Needed: the upright shaft that links a drone's reduction gear to its propeller. Heights are from the underside of the lower bush.

- Bushes: oil-soaked bronze, 2 mm bore, at 0 to 2.5 and 8.1 to 10.6 mm.
- Gear: plastic hub with a 1.9 mm bore, 3.2 to 7.8 mm; must not slip or sink.
- A 0.3 mm steel washer lies between gear and upper bush and takes the lift.
- End play: 0.2 mm.
- Propeller collar: 1.7 mm bore from 12.0 to its floor at 17.0 mm.
- The housing's upper hole is 2.5 mm across and ends at 11.6. Under the lower bush a hole of the same width runs out through the housing, from 0 to -1.0.
- Torque up to 9.4 mN m, lift 0.7 N, 5,300 rpm at the rated voltage.
- Outdoor use in dry air.
- Quantity: 160,000 a year.

At 160,000 a year, heading from wire wastes far less steel and time than turning, and it forms the flange in the same process. Stainless 304 needs no plating that would upset the fits.

The body is 1.95 mm, ground where it runs, which leaves 0.05 mm in the bushes. In the gear's 1.9 mm bore the same diameter is a press fit. The gear is pushed home on a flange 3 mm across and 0.5 mm thick. The flange's underside lies at 2.7 mm, 0.2 mm above the lower bush, and so sets the end play.

Above 11.4 mm the shaft steps down to 1.75 mm for the collar's 1.7 mm bore, so the collar's seat passes through the upper bush without being scraped. Both press lengths are knurled against slip. At 9.4 N mm this thinner end sees only about 9 MPa in shear. Small chamfers lead it into its mates.

The model, in CadQuery:

```python
"""Rotor shaft. Knurled under the gear and under the collar. The lower bush's underside, the brief's zero, lies at z = 4"""

import cadquery as cq

ARM_BOTTOM = 3
ARM_WALL = 1.0
COVER_TOP = ARM_BOTTOM + ARM_WALL
BUSH_L = 2.5
END_PLAY, SHAFT_FLANGE, SHAFT_FLANGE_T = 0.2, 3, 0.5  # the shaft's flange runs over the lower bush, and the gear is pressed home on it
GEAR_HUB_Z = (COVER_TOP + BUSH_L + END_PLAY + SHAFT_FLANGE_T, 11.8)
SHAFT_D, SHAFT_Z, STUB_D, STUB_TOP = 1.95, (3.8, 15.4), 1.75, 21
SHAFT_END = 0.2  # chamfers
SHAFT_FLANGE_Z = GEAR_HUB_Z[0] - SHAFT_FLANGE_T
SHAFT_PROFILE = [(0, SHAFT_Z[0]), (SHAFT_D / 2 - SHAFT_END, SHAFT_Z[0]), (SHAFT_D / 2, SHAFT_Z[0] + SHAFT_END),
                 (SHAFT_D / 2, SHAFT_FLANGE_Z), (SHAFT_FLANGE / 2, SHAFT_FLANGE_Z), (SHAFT_FLANGE / 2, GEAR_HUB_Z[0]), (SHAFT_D / 2, GEAR_HUB_Z[0]),
                 (SHAFT_D / 2, SHAFT_Z[1] - SHAFT_END), (STUB_D / 2, SHAFT_Z[1]), (STUB_D / 2, STUB_TOP - SHAFT_END), (STUB_D / 2 - SHAFT_END, STUB_TOP), (0, STUB_TOP)]

shaft = cq.Workplane("XZ").polyline(SHAFT_PROFILE).close().revolve(360, (0, 0), (0, 1))

result = shaft
```
